- Magnetises one stator tooth of a servo motor. It must have 34 turns, which the supply voltage fixes.
- Datum: x outward along the tooth from the shaft axis, y across it, z = 0 at mid-length of the steel, positive rearward.
- Tooth with film is 4.2 wide; the round tops of its end pads begin at z = ±39.4 and rise 1.9.
- An insulating ring of 16.05 radius and a tab at x = 23.4 bound the turns at the ends.
- A neighbouring coil shares each slot, behind a 0.2 film on the line 15° from the tooth.
- End turns stay within 45 of the middle.
- Both tails rise through a board at z = 47.2 to 48.2, at (19.58, −0.69) and (19.09, 4.41).
- 3.1 A continuous, 9.6 A peak, about 128 °C.
- 36,000 a year.

Resistance decides the heat, so the wire is as thick as ten turns between ring and tab allow: 0.63 mm copper, 0.7 mm over grade 2 enamel. At 3.1 A it carries 10 A/mm², which is high for continuous duty.

A flyer lays it on the tooth in four layers of 10, 9, 9 and 6 turns. The wire moves half a pitch at each end of the tooth. In the slot each layer sinks between the turns below and rises only 0.65 mm; over the ends, where turns cross, it rises 0.85 mm. The short last layer follows the narrowing slot and leaves 0.24 mm to the film between coils.

The coil starts at the foot of the tooth and finishes in the outer layer. Both tails leave at the rear, so one board joins them all. The first is cranked outward, over the end turns, to reach its hole.

The model, in build123d:

```python
"""Coil. One wire, wound in four layers round a tooth, with both tails at the rear.

A name that ends in _AT is a distance rearward from the motor's mounting face, which lies at z = -56.
"""

from math import cos, dist, radians, sin
from build123d import *

FRONT_BELL_L = 16
STACK_L = 80
STACK_AT = FRONT_BELL_L
MIDDLE_AT = STACK_AT + STACK_L / 2
SHEET = 0.5
SHEETS = round(STACK_L / SHEET)
END_SHEETS = 6  # of the outer ring of steel, beyond each end of the toothed star inside it
YOKE_SHEETS = SHEETS - 2 * END_SHEETS  # round the star
STAR_L = YOKE_SHEETS * SHEET
TEETH = 12
TOOTH_W = 3.8
TOOTH_STEP = 360 / TEETH
FILM = 0.2
INSULATOR_T = 2.4
WIRE, WIRE_PITCH = 0.7, 0.71  # over grade 2 enamel
LAYER_STEP, CROWN_STEP = 0.65, 0.85  # in the slot each layer sinks between the turns below it; on the crowns it crosses them
LAYER_SPANS = [(0, 19), (19, 2), (2, 19), (19, 8)]  # first and last straight of each layer, in half pitches along the tooth
COIL_FOOT = 16.25  # along the tooth, to the innermost turn
COIL_STRAIGHT = STAR_L + 2 * (INSULATOR_T - FILM)
FIRST_LAYER = TOOTH_W / 2 + FILM + WIRE_PITCH / 2
FIRST_CROWN = COIL_STRAIGHT / 2 + FIRST_LAYER
END_TURN_AT = MIDDLE_AT + FIRST_CROWN + (len(LAYER_SPANS) - 1) * CROWN_STEP + WIRE / 2
CRANK_AT, CRANK_RISE, CRANK_R = 99.3, 2.2, 1.2  # the first tail is cranked outward, to its hole in the board
SWITCH_SIZE = (4.4, 10, 2.6)
RING_T = 1
RING_AT = END_TURN_AT + SWITCH_SIZE[2]
TAIL_AT = RING_AT + RING_T + 0.6


def polar(r, angle):
    return r * cos(radians(angle)), r * sin(radians(angle))


def turned(x, y, angle):
    c, s = polar(1, angle)
    return x * c - y * s, x * s + y * c


def conductors():
    """Each straight of a coil beside the tooth along x, as (x, y, layer), in the order of winding."""
    places = []
    for layer, (first, last) in enumerate(LAYER_SPANS):
        way = 1 if last > first else -1
        places += [(COIL_FOOT + step * WIRE_PITCH / 2, (1 if k % 2 else -1) * (FIRST_LAYER + layer * LAYER_STEP), layer)
                   for k, step in enumerate(range(first, last + way, way))]
    return places


LAST_TAIL = conductors()[-1][:2]
FIRST_TAIL = turned(*LAST_TAIL, -TOOTH_STEP / 2)


def coil_path():
    """The wire's centre line as straights and arcs, from the tip of the first tail to the tip of the last."""
    places, tip, crank = conductors(), TAIL_AT - MIDDLE_AT, CRANK_AT - MIDDLE_AT
    with BuildLine(mode=Mode.PRIVATE) as line:
        here = None
        for k, ((x, y, layer), (*following, next_layer)) in enumerate(zip(places, places[1:])):
            way = 1 if k % 2 else -1
            z = way * (FIRST_CROWN + (layer + next_layer) / 2 * CROWN_STEP - dist((x, y), following) / 2)
            if here:
                Line(here, (x, y, z))
            else:
                FilletPolyline((*FIRST_TAIL, tip), (*FIRST_TAIL, crank + CRANK_RISE), (x, y, crank), (x, y, z), radius=CRANK_R)
            here = (*following, z)
            TangentArc((x, y, z), here, tangent=(0, 0, way))
        Line(here, (*LAST_TAIL, tip))
    return line.wire()


with BuildPart() as coil:
    with BuildSketch(Plane((*FIRST_TAIL, TAIL_AT - MIDDLE_AT), z_dir=(0, 0, -1))):
        Circle(WIRE / 2)
    sweep(path=coil_path())

result = coil.part
```
